This deck carries the computer cage of a floating robot and closes the battery bay below. Datum: vehicle axis, x forward, deck top z = 0.
- Posts 15 mm across clamp it from both sides at 240 mm radius, at 45, 135, 225 and 315 degrees, on M6 studs.
- The cage stands on two guides, x = 29 to 205, y = 114 to 132 on either side. M4 screws come from below at x = 49.4 and 185.4, y = -123 and 123, and must end flush.
- The cards need air from below; cables rise behind the cage.
- M5 thumb screws for the batteries thread in at 183 mm radius, 67.5 and 112.5 degrees on both sides.
- Two M6 cap screws with 10 mm heads are withdrawn upward at x = -220, y = -50 and 50.
- Load up to 15 kg, outline within 520 mm diameter, low mass. Three a year.

Everything here is flat, so I laser-cut the deck from 5 mm 6061 plate and add threads and countersinks on a drill jig. Five millimetres gives the M5 thumb screws six turns and leaves 2.8 mm under an M4 countersink.

The diameter is 500 mm, because the posts reach out to 247.5.

The largest opening, 135.6 x 214 mm, lies under the cards and leaves a 7 mm ledge inside each guide. A second one of 140 x 194 mm behind it passes the cables. A 24 mm bridge between them ties the two sides together. Three more windows only save weight. All five together take out about 1.1 kg of 2.65.

Two 12 mm holes let the cap screws and their heads come out without lifting the deck.

The model, in CadQuery:

```python
"""Computer deck."""

import math
import cadquery as cq

CLEAR = {2.5: 2.9, 3: 3.4, 4: 4.5, 5: 5.5, 6: 6.6}
SUNK_HEAD = 2.24  # ISO 10642 head, in diameters
BODY_D = 500
DECK_T = 5
HIGH_POST_R = 240
HIGH_POSTS = (45, 135, -135, -45)
WINDOWS = (((-178, 0), (56, 190)), ((0, 185), (100, 70)), ((0, -185), (100, 70)))  # place and size of the openings that lighten the deck
BATTERY_ANGLES = (67.5, 112.5, -67.5, -112.5)
LATCH_R = 183
WEIGHT_SCREW = (-220, 50)
VME_FRONT = 205
VME_HALF = 132
VME_GUIDE_T = 18
VME_L = 175.6
VME_BACK = VME_FRONT - VME_L
VME_TIE_X = (20, 156)
COMPUTER_DECK_WAY = (-45, 0)


def polar(r, angle):
    return (r * math.cos(math.radians(angle)), r * math.sin(math.radians(angle)))


VME_TIES = [(VME_BACK + x, side * (VME_HALF - VME_GUIDE_T / 2)) for x in VME_TIE_X for side in (-1, 1)]
WEIGHT_SCREWS = [(WEIGHT_SCREW[0], j * WEIGHT_SCREW[1]) for j in (-1, 1)]


def ring_of(r, angles):
    return [polar(r, a) for a in angles]


def disc(t):
    """A deck, from z = 0 down."""
    return cq.Workplane("XY").circle(BODY_D / 2).extrude(-t)


def opening(at, size):
    return cq.Workplane("XY").center(*at).rect(*size).extrude(-DECK_T).edges("|Z").fillet(15)


deck = disc(DECK_T)
for at, size in WINDOWS:
    deck = deck.cut(opening(at, size))
deck = deck.cut(opening((VME_BACK + VME_L / 2, 0), (VME_L - 40, 2 * VME_HALF - 50)))  # air for the cards
deck = deck.cut(opening(COMPUTER_DECK_WAY, (140, 2 * VME_HALF - 70)))  # cables

deck = (
    deck.faces(">Z").workplane(origin=(0, 0, 0))
    .pushPoints(ring_of(HIGH_POST_R, HIGH_POSTS)).hole(CLEAR[6], DECK_T)
    .faces(">Z").workplane(origin=(0, 0, 0))
    .pushPoints(ring_of(LATCH_R, BATTERY_ANGLES)).hole(5, DECK_T)  # M5
    .faces(">Z").workplane(origin=(0, 0, 0))
    .pushPoints(WEIGHT_SCREWS).hole(12, DECK_T)  # the two M6 cap screws come out through these
    .faces("<Z").workplane(origin=(0, 0, -DECK_T))
    .pushPoints(VME_TIES).cskHole(CLEAR[4], SUNK_HEAD * 4, 90, DECK_T)
)

result = deck
```
